In a toy gripper, a slider opens and closes each jaw through one of these links.

Datum: the slider's pin; "out" is away from the gripper's middle.

- Slider pin: 4.75 mm, turning in the link.
- Elbow pin: 4.75 mm, 40.3 mm away. It turns in the jaw below, and this link has to hold it.
- Room in height: 3.4 mm.
- Jaws closed: the elbow is 26.5 mm out and 30.4 ahead. A fixed cap of 7 mm radius, at the link's own level, is centred 16.1 mm straight ahead and must be cleared.
- Jaws open: the elbow is 28.7 mm out and 28.3 ahead. The link must now rest against a corner 12 mm out and 1.6 mm behind, as the stop.
- Force along the link: up to 18 N.
- 40,000 a year, usable on either side.

The cap decides the shape. With the jaws closed its centre is only 10.6 mm from the straight line between the pins. A straight link 13 mm wide would overlap it by 2.9 mm. So the link bows away from the cap by 4.5 mm, which leaves 0.6 mm free.

The same bow and width bring the outer edge onto the corner when the jaws are open, so the stop needs no extra piece.

It is routed from 3 mm plywood, with 0.4 mm of height left for sliding. Turned over, it fits the other side. The bow adds bending: 18 N x 4.5 mm over a section modulus of 84 mm³ is 1 N/mm², which is little.

The two holes differ. The slider's pin runs in 5.0 mm; the elbow pin is glued in 4.9 mm, because this link has to hold it.

The model, in CadQuery:

```python
"""Drive link. From the slider's pin at the origin to the elbow pin on +x."""

from math import hypot
import cadquery as cq

PLY = 3
RUN_HOLE, GLUE_HOLE = 5, 4.9
PIN_X = 8
SLIDER_PIN_Y = -60
ELBOW = (36, -89)
DRIVE_LINK_W, DRIVE_LINK_BOW = 13, 4.5
DRIVE_LINK_L = hypot(ELBOW[0] - PIN_X, ELBOW[1] - SLIDER_PIN_Y)

# The bow's radius, and half the width resolved along x and y at its ends
bow_r = (DRIVE_LINK_L**2 / 4 + DRIVE_LINK_BOW**2) / (2 * DRIVE_LINK_BOW)
half_w = DRIVE_LINK_W / 2
dx = half_w * DRIVE_LINK_L / 2 / bow_r
dy = half_w * (bow_r - DRIVE_LINK_BOW) / bow_r

link = (
    cq.Workplane("XY")
    .moveTo(-dx, dy)
    .threePointArc((DRIVE_LINK_L / 2, DRIVE_LINK_BOW + half_w), (DRIVE_LINK_L + dx, dy))
    .threePointArc((DRIVE_LINK_L + dy, -dx), (DRIVE_LINK_L - dx, -dy))
    .threePointArc((DRIVE_LINK_L / 2, DRIVE_LINK_BOW - half_w), (dx, -dy))
    .threePointArc((-dy, -dx), (-dx, dy))
    .close()
    .moveTo(0, 0)
    .circle(RUN_HOLE / 2)
    .moveTo(DRIVE_LINK_L, 0)
    .circle(GLUE_HOLE / 2)
    .extrude(PLY)
)

result = link
```
